Six 4.6 mm cables enter an underwater vehicle's electronics hull through an 18 mm thick end cap, and each needs a fitting that seals both cable and port at 0.69 MPa (1.05 in proof) in fresh water. The ports are reamed to 8 mm with a 9 mm countersunk mouth, 45 degrees apart on a 25 mm radius, and the cores together need a 3.6 mm way. Because the cable is already fixed to its lamp, thruster or camera housing, the fitting must go in without turning, and it must also pass an M12 x 1 nut, 10.9 mm inside; 600 a year.

Without turning means no thread. The fitting pushes in, water pressure seats its head on the cap, and an E-clip inside keeps it there. It is turned from 6061 and anodised.

The head is 10.5 mm across: wide enough to sit on the 9 mm mouth, small enough for the nut. It holds a potting cup 7.5 mm wide and 19 deep. The jacket ends 14 mm in, so the last 5 mm of resin surrounds bare cores and water can't creep along inside the jacket.

The 7.94 mm shank has a groove whose floor lies 1.15 mm from the port's bore, which squeezes a 1.5 mm O-ring by 23%. The clip's groove starts 18.2 mm under the head, 0.2 past the cap, so the clip goes on at every tolerance. With a 3.6 mm bore, the walls under the grooves are still 1 mm or more.

The model, in CadQuery:

```python
"""Lead penetrator. It passes a lamp's nut, so lamps and thrusters are potted, tested and changed with their leads."""

import cadquery as cq

SLIP = 0.06
LEAD_IN = 0.5
LEAD_D = 4.6
HULL_Y = 24
HULL_L = 128
CAP_SPIGOT = 15
REAR_CAP_T = 3
CAP_IN_Y, CAP_OUT_Y = HULL_Y + HULL_L - CAP_SPIGOT, HULL_Y + HULL_L + REAR_CAP_T
CAP_L = CAP_OUT_Y - CAP_IN_Y
GLAND_GROOVE = (3, 2, 1.15)
CLIP_PLAY = 0.05
CLIP_LAND = 1.5
CLIP_GAP = 0.2  # between the cap and a penetrator's clip, so that it goes in at all tolerances and with the anodising
LEAD_GLAND = dict(shank=8, head=(10.5, 21), cup=(7.5, 19), jacket=(LEAD_D, 14), cores=3.6, clip=(6, 12, 0.7))


def half_section(*corners):
    """The half section of a round piece, from (radius, z) corners."""
    return cq.Workplane("XZ").polyline(corners).close()


def shank_grooves(gland):
    """Floor diameter and both flanks of a penetrator's grooves, for the O-ring and for the clip."""
    (at, width, depth), (clip_d, _, clip_t), clip_at = GLAND_GROOVE, gland["clip"], CAP_L + CLIP_GAP
    return (gland["shank"] - 2 * depth, -at, -at - width), (clip_d, -clip_at, -clip_at - clip_t - CLIP_PLAY)


gland = LEAD_GLAND

r, crown, top, grooves = (gland["shank"] - SLIP) / 2, gland["head"][0] / 2, gland["head"][1], shank_grooves(gland)
end = grooves[-1][-1] - CLIP_LAND
penetrator = (
    half_section((0, top), (crown - LEAD_IN, top), (crown, top - LEAD_IN), (crown, 0), (r, 0),
                 *[corner for d, near, far in grooves for corner in ((r, near), (d / 2, near), (d / 2, far), (r, far))],
                 (r, end + LEAD_IN), (r - LEAD_IN, end), (0, end))
    .revolve(360, (0, 0, 0), (0, 1, 0))
    .faces(">Z").workplane(origin=(0, 0, top))
    .cboreHole(gland["cores"], gland["cup"][0], gland["cup"][1])
)

result = penetrator
```
